This part joins motor, arm tube and folding leg at a drone's arm tip. Datum: the tube's axis under the motor's; x outward, z up, mm.

The 25 mm tube ends at x = 8, with an M3 hole across it at x = 0. The motor's foot, 32 across, sits at z = 20.5: four M3 threads on a 25 circle, at 45° to the arm.

The leg's head, 10 thick, turns on a 5 mm pin at z = −34 and folds 90° toward the hub. Its flat collar, 16 across and 6.15 from that pin, must meet the mount 1.5° past each end. A latch 9.7 wide turns on a 2.5 mm pin at (−3, −19), stops upward at z = −14.7, and has a 5 mm spring seated at (3, −13.5).

Thrust is 26 N. A knock on the foot puts about 860 N on each pin. Outdoors, winter; 240 a year.

With 860 N on small pins I want metal: 6061-T6, milled and anodised. Most of the outline is cut looking along the arm, from a body 12 mm thick. That thickness also leaves the motor's screw heads free: they start 6.1 mm from the middle, and the body ends at 6. A flange of 25 × 30 × 2.5 mm carries the motor.

The bore is 25.1 mm, to slide on. A gap and a 1 mm slit under the flange free one side as a jaw, which a pinch bolt draws shut. The bolt through the tube stops turning and sliding. The mount's sides curve away from z = 0.1 down: on them its head and nut would bear only on their upper halves, with a gap of nearly 0.4 mm at the head's lower edge. Both ends of that hole therefore have a spot face 7 mm across and 0.6 mm deep, which leaves 1.85 mm of wall to the bore.

Below is a fork with a 10.2 mm slot and cheeks of 2.9 mm. The latch's pin bears on them with 860 / (2 × 2.9 × 2.5) = 59 MPa. The fork ends 6 mm under the leg's pin, and its hub-side corner is a 6 mm arc about that pin. The collar therefore swings past with 0.15 mm to spare and touches only beyond each end. The slot's roof stops the latch, and a 1.2 mm pocket seats the spring.

The model, in CadQuery:

```python
"""Motor mount."""

import math
import cadquery as cq

M3_CLEAR = 3.2
LEAD_IN, PIN_LEAD_IN = 0.5, 0.3  # chamfers of seats and forks, and of pin holes
TUBE_D = 25
MOUNT_T, MOUNT_W, MOUNT_HIP, MOUNT_KNEE = 12, 30, -3, -15.5
MOUNT_BORE = TUBE_D + 0.1  # until the pinch bolt draws it shut
FLANGE_Z, FLANGE_T, FLANGE_L, FLANGE_R = 18, 2.5, 25, 5
PINCH_Z, GAP_Y, GAP_W, SLIT_W = 14.7, -4, 4, 1
BOLT_SEAT_D, BOLT_SEAT_T = 7, 0.6  # spot faces for the cross bolt's head and nut, where the sides begin to curve
FORK_W, FORK_SLOT, FORK_ROOF, FORK_R = 16, 10.2, -14.7, MOUNT_T / 2
PIVOT_Z = -34
PIVOT_D = 5
LATCH_AT = (-3, 15)
LATCH_PIN_D = 2.5
LATCH_PRESS = 0.02
SPRING_X = 3
SPRING_D = 5
SPRING_SINK = 1.2
SPRING_HOLE = SPRING_D + 0.1
MOTOR_Z = FLANGE_Z + FLANGE_T
MOTOR_PCD = 25


def lead_in(at, way, d, size):
    """A chamfer round the mouth of a bore."""
    return cq.Workplane(obj=cq.Solid.makeCone(d / 2 + size, d / 2, size, cq.Vector(*at), cq.Vector(*way)))


def mount_blank():
    """The mount before the fork is slotted."""
    half = [(MOUNT_W / 2, MOTOR_Z), (MOUNT_W / 2, MOUNT_HIP), (FORK_W / 2, MOUNT_KNEE), (FORK_W / 2, PIVOT_Z - FORK_R)]
    return (
        cq.Workplane("YZ")
        .polyline([(-y, z) for y, z in half] + half[::-1])
        .close()
        .extrude(MOUNT_T / 2, both=True)
        .edges("|X")
        .filter(lambda e: abs(e.Center().z - MOUNT_HIP) < 0.01)
        .fillet(12)
        .edges("|X")
        .filter(lambda e: abs(e.Center().z - MOUNT_KNEE) < 0.01)
        .fillet(6)
    )


MOUNT_CROSS_HOLES = ((0, PINCH_Z, M3_CLEAR), (0, 0, M3_CLEAR), (LATCH_AT[0], PIVOT_Z + LATCH_AT[1], LATCH_PIN_D - LATCH_PRESS), (0, PIVOT_Z, PIVOT_D))

mount = mount_blank().edges("|Y").edges("<Z").edges("<X").fillet(FORK_R)  # about the pivot: the leg folds round this corner

flange = (
    cq.Workplane("XY", origin=(0, 0, FLANGE_Z))
    .rect(FLANGE_L, MOUNT_W)
    .extrude(FLANGE_T)
    .edges("|Z")
    .fillet(FLANGE_R)
)
mount = mount.union(flange)

tube = cq.Workplane("YZ").circle(MOUNT_BORE / 2).extrude(MOUNT_T, both=True)

# gap and slit free the jaw that the pinch bolt draws
gap_r = GAP_W / 2
slit_end = GAP_Y - math.sqrt(gap_r**2 - (gap_r - SLIT_W) ** 2)
gap = (
    cq.Workplane("YZ")
    .moveTo(-MOUNT_W, FLANGE_Z)
    .lineTo(GAP_Y, FLANGE_Z)
    .tangentArcPoint((GAP_Y + gap_r, FLANGE_Z - gap_r), relative=False)
    .lineTo(GAP_Y + gap_r, 0)
    .lineTo(GAP_Y - gap_r, 0)
    .lineTo(GAP_Y - gap_r, FLANGE_Z - gap_r)
    .tangentArcPoint((slit_end, FLANGE_Z - SLIT_W), relative=False)
    .lineTo(-MOUNT_W, FLANGE_Z - SLIT_W)
    .close()
    .extrude(MOUNT_T, both=True)
)

fork_end = PIVOT_Z - FORK_R
fork_half = [
    (FORK_SLOT / 2, FORK_ROOF),
    (FORK_SLOT / 2, fork_end + LEAD_IN),
    (FORK_SLOT / 2 + LEAD_IN, fork_end),  # the fork's mouth
]
fork = (
    cq.Workplane("YZ")
    .polyline([(-y, z) for y, z in fork_half] + fork_half[::-1])
    .close()
    .extrude(MOUNT_T, both=True)
)
mount = mount.cut(tube).cut(gap).cut(fork)

for side in (-1, 1):
    mount = mount.cut(lead_in((side * MOUNT_T / 2, 0, 0), (-side, 0, 0), MOUNT_BORE, LEAD_IN))
    bolt_seat = (
        cq.Workplane("XZ", origin=(0, side * MOUNT_W, 0))
        .circle(BOLT_SEAT_D / 2)
        .extrude(side * (MOUNT_W / 2 + BOLT_SEAT_T))
    )
    mount = mount.cut(bolt_seat)

motor_screws = (
    cq.Workplane("XY", origin=(0, 0, MOTOR_Z))
    .polarArray(MOTOR_PCD / 2, 45, 360, 4)
    .circle(M3_CLEAR / 2)
    .extrude(-FLANGE_T)
)
mount = mount.cut(motor_screws)

for x, z, d in MOUNT_CROSS_HOLES:
    mount = mount.cut(cq.Workplane("XZ").center(x, z).circle(d / 2).extrude(MOUNT_W, both=True))
for x, z, d in MOUNT_CROSS_HOLES[2:]:
    mount = mount.cut(lead_in((x, FORK_W / 2, z), (0, -1, 0), d, PIN_LEAD_IN))

spring_seat = cq.Workplane("XY", origin=(SPRING_X, 0, FORK_ROOF)).circle(SPRING_HOLE / 2).extrude(SPRING_SINK)
mount = mount.cut(spring_seat)

result = mount
```
